- Shuts an assembly window in the floor of a motor drive's housing, live parts above; IP54.
- Datum: the floor's underside, at the housing's front edge. Window: 24 x 36 mm, centred 69 mm back.
- A foam gasket, 3.5 mm wide and 1.5 thick, surrounds the window and must be squeezed to 1 mm.
- Four bosses with M3 threads, 5.5 deep, end 5.8 mm below the floor, at ±20.5 mm across, 12 and 69 mm back.
- The floor is 57 mm wide at the front and rises by 0.55° to the rear; a land 4 mm wide round the window stays level with the datum. The motor's flat underside carries on forward, flush with it.
- Behind, a skirt of the housing begins 96.4 mm back and hangs 10 mm down.
- Machine bed: 17.5 mm below the floor.
- Up to 40 °C outside; fitters' knocks. 2,000 a year.

This is a shallow pan with little load, close to live parts. I mould it in flame-rated PBT; the glass keeps it stiff between its screws. The walls are 2 mm, and it is 10 mm deep to run level with the skirt.

A rib on the pan's floor rises to 1 mm below the housing and presses the gasket round the window. The squeeze doesn't depend on how hard the screws are turned: the cover's own bosses meet the housing's at 5.8 mm below the floor and stop there. Under each screw head 1.6 mm of plastic remains, and the head is sunk within the cover's depth. An M3 x 6 screw then has 4.4 mm in its thread.

The rim stays 0.4 mm below the housing at the front and 1.3 mm at the rear, where the floor has risen, so it can't touch before the bosses do. The sides lean in by 12°, which also frees the pan from the mould. A tapered nose runs 45 mm forward under the motor.

Splashed water enters over the rim. Without a drain it can fill the pan to 0.6 mm above the rib's top, and then stands against the gasket with live parts above. So the pan's floor has two 4 mm holes outside the rib: one on the middle line 30 mm back, and one 20 mm to the side and 85 mm back. They open 7.5 mm above the machine bed. Surface tension can hold about 7.5 mm of water over such a hole, counted from the pan's underside; the rib's top is 9 mm above it, so what stays behind doesn't reach the gasket.

CAD program (build123d, mm):

```python
"""Bottom cover."""

import functools
import math
from build123d import *

CLEARANCE = {3: 3.4, 4: 4.5, 5: 5.5}
GASKET_GAP = 1
BARREL_X, BARREL_Z, BARREL_R = 41, 64, 170  # the sides are one arc, widest at this height
OUTER_DRAFT = 0.55
COVER_H, COVER_LEAN, COVER_SEAM = 10, 12, 0.4
COVER_NOSE, COVER_KNEE, COVER_END, COVER_NOSE_W = -45, -16, 96, 42
COVER_WALL = 2
COVER_SEAT_Z = -7.4
COVER_BOSS_Z = -5.8
WINDOW_W, WINDOW_L, WINDOW_Y, WINDOW_RIM = 24, 36, 69, 3.5  # in the housing's floor
COVER_SCREW_X = 20.5
COVER_SCREWS = [(i * COVER_SCREW_X, y) for i in (-1, 1) for y in (12, WINDOW_Y)]
DRAIN_D, DRAINS = 4, [(0, 30), (20, 85)]  # outside the rib, so that no water stands against the gasket
tan = lambda degrees: math.tan(math.radians(degrees))


def pin(at, way, d, length, draft=0.0):
    """A boss, core pin or hole from a point along a direction; it narrows by the draft."""
    plane = Plane(at, z_dir=way)
    return Solid.make_cone(d / 2, d / 2 - length * tan(draft), length, plane) if draft else Solid.make_cylinder(d / 2, length, plane)


def lofted(*sections, ruled=True):
    with BuildPart() as body:
        loft(list(sections), ruled=ruled)
    return body.part


def side(z, inset=0.0):
    """Half the width of the housing at a height."""
    return BARREL_X - BARREL_R + math.sqrt((BARREL_R - inset) ** 2 - (z - BARREL_Z) ** 2)


def cover_half(y, z):
    """Half the width of the bottom cover and the skirt, whose sides carry the housing's on."""
    return side(0) - max(y, 0) * tan(OUTER_DRAFT) / 2 + z * tan(COVER_LEAN)


def window_outline(z, grow=0.0):
    with BuildSketch(Plane.XY.offset(z)) as outline:
        with Locations((0, WINDOW_Y)):
            RectangleRounded(WINDOW_W + 2 * grow, WINDOW_L + 2 * grow, 2 + grow)
    return outline.sketch


def cover_outline(z, inset):
    half = lambda y: cover_half(y, z) - inset
    slope = -z * tan(COVER_LEAN) + inset
    right = [(COVER_NOSE_W / 2 - 0.8 * slope, COVER_NOSE + slope), (half(0), COVER_KNEE + 0.1 * slope), (half(COVER_END), COVER_END - inset + z * tan(2))]
    with BuildSketch(Plane.XY.offset(z)) as outline:
        Polygon(*right, *[(-x, y) for x, y in right[::-1]], align=None)
        fillet(outline.vertices().filter_by_position(Axis.Y, COVER_NOSE - 1, 0), 8 - inset)
    return outline.sketch


def cover_hollow():
    return lofted(*[cover_outline(z, COVER_WALL) for z in (COVER_WALL - COVER_H, 0)])


def round_cover_screws(z, width):
    """Outlines that run from the cover's screws out through its sides."""
    with BuildSketch(Plane.XY.offset(z)) as outlines:
        with Locations(*[(2 * x, y) for x, y in COVER_SCREWS]):
            SlotCenterToCenter(2 * COVER_SCREW_X, width)
    return outlines.sketch


def cover_counterbores():
    """They stop a wall's thickness short of the sides."""
    with BuildPart() as counterbores:
        extrude(round_cover_screws(COVER_SEAT_Z, 6.2), 3, dir=(0, 0, -1), taper=-3)
        extrude(cover_outline(-COVER_H, COVER_WALL), 4, both=True, mode=Mode.INTERSECT)
    return counterbores.solids()


@functools.cache
def make_bottom_cover():
    """A shallow pan; a rib on its floor carries the window's gasket."""
    up, floor = (0, 0, 1), COVER_WALL - COVER_H
    with BuildPart() as cover:
        outside = loft([cover_outline(z, 0) for z in (-COVER_H, -COVER_SEAM)], ruled=True)
        add(cover_hollow(), mode=Mode.SUBTRACT)
        extrude(window_outline(-GASKET_GAP, WINDOW_RIM - 1.1), -floor - GASKET_GAP + 0.5, dir=(0, 0, -1), taper=-1)
        extrude(window_outline(-GASKET_GAP, 1.1), -floor - GASKET_GAP, dir=(0, 0, -1), taper=1, mode=Mode.SUBTRACT)
        extrude(round_cover_screws(COVER_BOSS_Z, 8.8), 3, dir=(0, 0, -1), taper=-3)
        add(outside, mode=Mode.INTERSECT)
        add(cover_counterbores(), mode=Mode.SUBTRACT)
        add([pin((x, y, COVER_SEAT_Z), up, CLEARANCE[3], 2) for x, y in COVER_SCREWS], mode=Mode.SUBTRACT)
        add([pin((x, y, -COVER_H), up, DRAIN_D, COVER_WALL + 1) for x, y in DRAINS], mode=Mode.SUBTRACT)
    return cover.part


result = make_bottom_cover()
```
